A robot's cast aluminium arm is screwed to the output of its shoulder gear. The screw heads would sink into the casting; this part is to prevent that.

- Screws: twelve M10 with 16 mm heads, evenly spaced on a 100 mm circle, each tightened to 30 kN.
- Seat: a machined face of 124 mm diameter in A356, which yields at about 200 MPa. It is reached through an opening of 150 mm.
- The joint carries up to 1,950 N m by friction alone, so the preload must last.
- The arm swings all day, in both directions.
- Each robot has one; the year's need is 50.

Friction has 12 × 30 kN × 0.15 × 0.05 m = 2,700 N m to give, against 1,950, so little preload may be lost. A bare head bears on π/4 × (16² − 11²) = 106 mm², and 30 kN makes 283 MPa. The aluminium would yield.

One ring under all twelve heads spreads this. It is 120 mm outside and 72 mm inside, with 11 mm holes, and offers each screw about 508 mm². The mean pressure falls to 59 MPa. A single ring also can't turn with a screw, as loose washers do, and is one part to put in through the opening.

It is 5 mm thick, in S355 because the heads press on it with the full 283 MPa, which is above the yield point of S235. Laser cutting gives the whole shape; it is deburred so that it lies flat, and blackened.

CAD program (OpenSCAD, mm):

```openscad
// J2 clamp ring.

$fn = 192;

CLEAR = 11;  // M10, ISO 273, medium

hub_screws = [12, 100];  // count, circle
CLAMP_T = 5;  // a steel ring under the screws of each hub spreads their preload
CLAMP_WIDE = 20;

// Places on a bolt circle.
module ring(count, circle, start = 0) {
    for (k = [0 : count - 1])
        rotate(start + 360 * k / count)
            translate([circle / 2, 0])
                children();
}

module clamp_ring() {
    linear_extrude(CLAMP_T)
        difference() {
            circle(d = hub_screws[1] + CLAMP_WIDE);
            circle(r = (hub_screws[1] - CLAMP_WIDE) / 2 - 4);
            ring(hub_screws[0], hub_screws[1], 180 / hub_screws[0])
                circle(d = CLEAR);
        }
}

clamp_ring();
```
